We need 1,000 a year of the hub that joins a rotary table's brake discs to its worm wheel. From the wheel's rear face: a 35.98 mm spindle seat extends 18 mm back, and the disc pack starts at 18.6 mm with a 64 mm shim on six M6x16 screws (48 mm circle, 30°, 90° and so on) that reach 7.6 mm into the hub. Six M6x50 screws on 52 mm (0°, 60°) hold hub and wheel to the spindle, whose 12.5 mm deep threads begin 30.3 mm ahead. Two 6 mm dowels on 48 mm, at 90° and 270°, stand 6.7 mm out of the wheel and take 140 N m. A home dog, bore 68.4 mm and 42 mm nose radius, must sit from 5 to 13 mm; a 34 mm worm crosses 8 mm ahead, 55 mm off axis. Everything runs in oil.

Brake torque enters at the rear screws and leaves through the dowels, 140 / (2 × 0.024) = 2.9 kN each. A ring of C45, turned from tube with a 36 mm bore and 68 mm outside, has room for all three sets of holes. Its end faces are ground parallel, because the discs copy any tilt.

The M6x50 heads sink in 11 mm counterbores 9.3 mm deep. That leaves them 3.3 mm below the shim and puts 10.4 mm of thread into the spindle.

The disc screws get 9.2 mm of thread. The dowel holes are reamed 8 mm deep on the axes of two of these and open into their drillings.

A 73 mm collar over the first 5 mm gives the dog a shoulder. Pushed right up to the wheel, the dog's nose would strike the worm; at 5 mm it clears by 1.4 mm.

CAD program (OpenSCAD, mm):

```openscad
// Brake hub.

$fn = 180;
eps = 0.01;

// M6 thread
M6_D = 6;
M6_PITCH = 1;
M6_DRILL = 5;
M6_CLEAR = 6.6;
RUN_OUT = 3;  // pitches of drilled hole under a blind thread

WORM_Y = 83;
SEAT_D = 36;
WHEEL_SCREWS_D = 52;
DISC_SCREWS_D = 48;
PIN_D = 6;
PIN_HOLE = 8;
WHEEL_W = 16;
WHEEL_Y = WORM_Y - WHEEL_W / 2;
HUB_D = 68;
BRAKE_Y = 111.5;
DISC_T = 0.4;
SPACER_T = 0.6;
SHIM_T = 2;  // ground at assembly to the measured step from hub to brake face, so that each gap holds within 0.02
DISC_GAP = (SPACER_T - DISC_T) / 2;
DISC_Y = BRAKE_Y + DISC_GAP;
HUB_Y = WHEEL_Y + WHEEL_W;
COLLAR_D = 73;
HUB_L = DISC_Y - SHIM_T - HUB_Y;
HUB_SEAT = 9.3;
SCREW_HEAD_D = 11;
THREAD_L = 9.2;
DOG_Y = 96;

module polar(d, count, start = 0) {
    for (k = [0 : count - 1])
        rotate(start + 360 * k / count)
            translate([d / 2, 0, 0])
                children();
}

module rod(d, z0, z1) {
    translate([0, 0, z0])
        cylinder(d = d, h = z1 - z0);
}

module wheel_screw() {
    rod(M6_CLEAR, -eps, HUB_L + eps);
    rod(SCREW_HEAD_D, HUB_SEAT, HUB_L + eps);
}

module disc_screw() {
    end = HUB_L - THREAD_L;
    rod(M6_D, end, HUB_L + eps);
    rod(M6_DRILL, end - RUN_OUT * M6_PITCH, end + eps);
}

difference() {
    union() {
        rod(HUB_D, 0, HUB_L);
        rod(COLLAR_D, 0, DOG_Y - HUB_Y);  // keeps the home dog clear of the worm
    }
    rod(SEAT_D, -eps, HUB_L + eps);
    polar(WHEEL_SCREWS_D, 6) wheel_screw();
    polar(DISC_SCREWS_D, 6, 30) disc_screw();
    // wheel pins, opposite two of the disc screws
    polar(DISC_SCREWS_D, 2, 90) rod(PIN_D, -eps, PIN_HOLE);
}
```
